A 5.4 kg battery stands in an opening of a robot's chassis plate and rests on a tray below. This part keeps it from jumping when the robot rides in a van.

Requirements, from the plate's top face and the battery's middle, in mm:
- Battery: 160 wide, top at 45.5. It comes out downward, and this part stays in place.
- A soft pad, 25 wide and 3 thick, lies between the two and should be squeezed to 2.
- Plate opening: edges at ±82 across the width.
- M4 threads in the plate at ±97.
- An electronics box hangs above, its underside at 59.
- Upward load: 106 N, twice the battery's weight.
- Dry indoor space; 1,000 a year.

A bridge over the pack does the job with two screws and leaves the way down free. It is a hat section in 2.28 mm mild steel, laser cut, bent four times and zinc-plated.

The inside is 166 mm wide, so each leg clears the battery by 3 mm and stands on the plate 1 mm behind the opening's edge. The underside of the top lies 47.5 mm above the plate, which squeezes the pad to 2 mm. The top face reaches 49.8 mm, 9 mm below the electronics box.

The width of 25 mm matches the pad. With 106 N spread over the 166 mm span, the bending moment is 2.2 N m and the stress about 100 MPa, even if the legs gave no help. The feet have plain 4.5 mm holes over the threads.

The model, in OpenSCAD:

```openscad
// Battery strap. Heights count from the floor, with the plate's top face at z = 74.76; the battery's middle is at x = 0, y = 45.

$fn = 96;

LIGHT = 2.28;
PLATE = 4.76;
CLEAR_4 = 4.5;  // clearance hole
BAND_Z = 20;
CHASSIS_Z = 70;
CHASSIS_TOP = CHASSIS_Z + PLATE;
BATTERY = [160, 250, 98];
BATTERY_Y = 45;
BATTERY_Z = BAND_Z + LIGHT;
STRAP_W = 25;
STRAP_FOAM = 2;  // the foam is 3 thick when free
BATTERY_TOP = BATTERY_Z + BATTERY[2];
STRAP_SCREW_X = 97;
SIDES = [-1, 1];

wall = BATTERY[0] / 2 + 3;
end_x = STRAP_SCREW_X + 9;
corner = 3;
margin = 20;  // how far the space under the strap runs past its ends
eps = 0.1;

// The space under the strap, with its bends rounded.
module under_strap(t) {
    top = BATTERY_TOP + STRAP_FOAM;
    offset(r = t) offset(delta = -t)
        offset(r = -2 * t) offset(delta = 2 * t)
            polygon([
                [-end_x - margin, CHASSIS_TOP - margin],
                [end_x + margin, CHASSIS_TOP - margin],
                [end_x + margin, CHASSIS_TOP],
                [wall, CHASSIS_TOP],
                [wall, top],
                [-wall, top],
                [-wall, CHASSIS_TOP],
                [-end_x - margin, CHASSIS_TOP]
            ]);
}

// A strip of sheet that lies on that space, bent to an inside radius of its thickness.
module folded(t) {
    intersection() {
        difference() {
            offset(r = t) under_strap(t);
            under_strap(t);
        }
        translate([-end_x - 1, CHASSIS_TOP - 1])
            square([2 * end_x + 2, BATTERY[2]]);
    }
}

// The strap's outline from above, with its screw holes.
module outline() {
    difference() {
        translate([0, BATTERY_Y])
            offset(r = corner)
                square([2 * (end_x - corner), STRAP_W - 2 * corner], center = true);
        for (side = SIDES)
            translate([side * STRAP_SCREW_X, BATTERY_Y])
                circle(d = CLEAR_4);
    }
}

module strap() {
    intersection() {
        translate([0, BATTERY_Y, 0])
            rotate([90, 0, 0])
                linear_extrude(STRAP_W + 2 * eps, center = true)
                    folded(LIGHT);
        translate([0, 0, CHASSIS_TOP - 1])
            linear_extrude(BATTERY[2])
                outline();
    }
}

strap();
```
